- Drives a model helicopter's tail rotor at 11,800 rpm and guides the sleeve that changes its pitch.
- Datum: the boom's centre plane, positive toward the rotor.
- Two ball bearings, 2.5 mm bore, sit from 5.6 to 8.2 mm on either side. The plates that hold them end at 8.7 mm.
- A belt pulley is fixed by an M2 set screw at +3.3 mm.
- The rotor's hub, 6 mm across, is centred at +34 mm and fixed by an M2 set screw there.
- A plastic-lined sleeve slides dry on the shaft between +10 and +30.7 mm.
- Loads: 0.02 N m of torque, and about 0.13 N m of bending when the tail swings fast.
- Ground strikes bend it; it is a regular spare.
- 1,000 a year plus spares.

The bearings fix the diameter at 2.5 mm, so strength has to come from the steel. Bending of 130 N mm on a section modulus of 1.53 mm³ gives 85 MPa, and torsion adds about 7 MPa. Tempered 42CrMo4 has plenty in hand for that, and resists light strikes better than a soft stainless.

It is bought as ground bar, because the plastic liner needs a smooth surface and the bearings a true one. The ends are faced and chamfered by 0.3 mm so that bearings slide on.

The length is 45.7 mm, from flush with the far bearing plate to flush with the hub's outer side.

Two flats, 2.5 mm long and 0.25 mm deep, take the set screws. They stop the screws from slipping round and keep their burrs below the surface. Both lie outside the sleeve's travel.

The part in CadQuery (millimetres):

```python
"""Tail shaft."""

import cadquery as cq

TAIL_Y = 34
CASE_Y = 5.6
CASE_PLATE_T = 3.1
TAIL_SHAFT_D = 2.5
LEAD = 0.3

TAIL_SHAFT_ENDS = -CASE_Y - CASE_PLATE_T, TAIL_Y + 3
PULLEY_SCREW_Y = 3.3
SHAFT_FLAT = 1

low, high = TAIL_SHAFT_ENDS
shaft = (
    cq.Workplane("XY", origin=(0, 0, low))
    .circle(TAIL_SHAFT_D / 2)
    .extrude(high - low)
    .edges("%CIRCLE")
    .chamfer(LEAD)
)

# flats for the set screws
flats = (
    cq.Workplane("XY")
    .pushPoints([(SHAFT_FLAT, 0, z) for z in (PULLEY_SCREW_Y, TAIL_Y)])
    .box(2 - SHAFT_FLAT, 4, 2.5, centered=(False, True, True))
)

result = shaft.cut(flats)
```
